- Job: hangs under a robot's turning body and hits a fixed post if the waist overruns. It also marks the waist's zero.
- Datum: the body's underside, z downward, and the waist axis.
- Seat: a pocket in the underside, 38 radially × 22, corners 5.5, 12 deep, centred at radius 132. Its floor has M8 threads at radii 122 and 139.
- Post: 22 diameter at radius 134, with its contact band from z = 6 to 26. Contact force 14 kN, sideways.
- Zero block: fixed, its top at z = 28, passed at every turn through zero. It has a radial groove 4 wide and 2.5 deep; at zero a 4 mm thick gauge must engage both pieces.
- Surroundings: oil, coolant mist.
- Quantity: 300 a year.

A hard sideways blow and a close fit in a pocket call for a solid steel block, so it is milled from C45, tumbled and blackened.

The block is 37 high. Of that, 12 sits in the pocket with 0.04 play on each side, so the pocket's walls take the 14 kN rather than the screws in shear. The other 25 hangs down, overlaps the post's band by 19, and clears the zero block by 3.

If the blow lands at the very tip, bending at the pocket's mouth is 14 kN × 25 mm = 350 Nm. Over a section of about 2700 mm³ that is 130 MPa, well within C45.

The screws only resist tipping. Their heads are sunk 11 into the lower face, which keeps them above the zero block and leaves 26 of metal under them. A groove 4 wide and 2.5 deep runs radially across the lower face for the gauge.

The part in CadQuery (millimetres):

```python
"""Stop dog. z = 0 is its face on the pocket's floor, 12 above the body's underside, and z runs downward; x runs outward from radius 132."""

import cadquery as cq

PILOT_PLAY = 0.04
CLEAR = {3: 3.4, 4: 4.5, 5: 5.5, 6: 6.6, 8: 9, 10: 11}
SPOT = {3: 6, 4: 8, 5: 10, 6: 11, 8: 15, 10: 18}

GAUGE, NOTCH_DEEP = 4, 2.5

DOG_SUNK, DOG_POCKET, DOG_SCREWS = 12, (19, 11, 5.5), [(-10, 0), (7, 0)]  # the pocket's walls take the blow: half length, half width, corner
DOG_HALVES, DOG_HIGH = [size - PILOT_PLAY for size in DOG_POCKET], 25 + DOG_SUNK
DOG_GRIP = 26

# body
result = (
    cq.Workplane("XY")
    .rect(2 * DOG_HALVES[0], 2 * DOG_HALVES[1])
    .extrude(DOG_HIGH)
    .edges("|Z")
    .fillet(DOG_HALVES[2])
)

# screws and screw seats
result = (
    result.faces(">Z")
    .workplane(origin=(0, 0, 0))
    .pushPoints(DOG_SCREWS)
    .cboreHole(CLEAR[8], SPOT[8], DOG_HIGH - DOG_GRIP)
)

# zero notch
result = (
    result.faces(">Z")
    .workplane(origin=(0, 0, 0))
    .slot2D(46, GAUGE)
    .cutBlind(-NOTCH_DEEP)
)
```
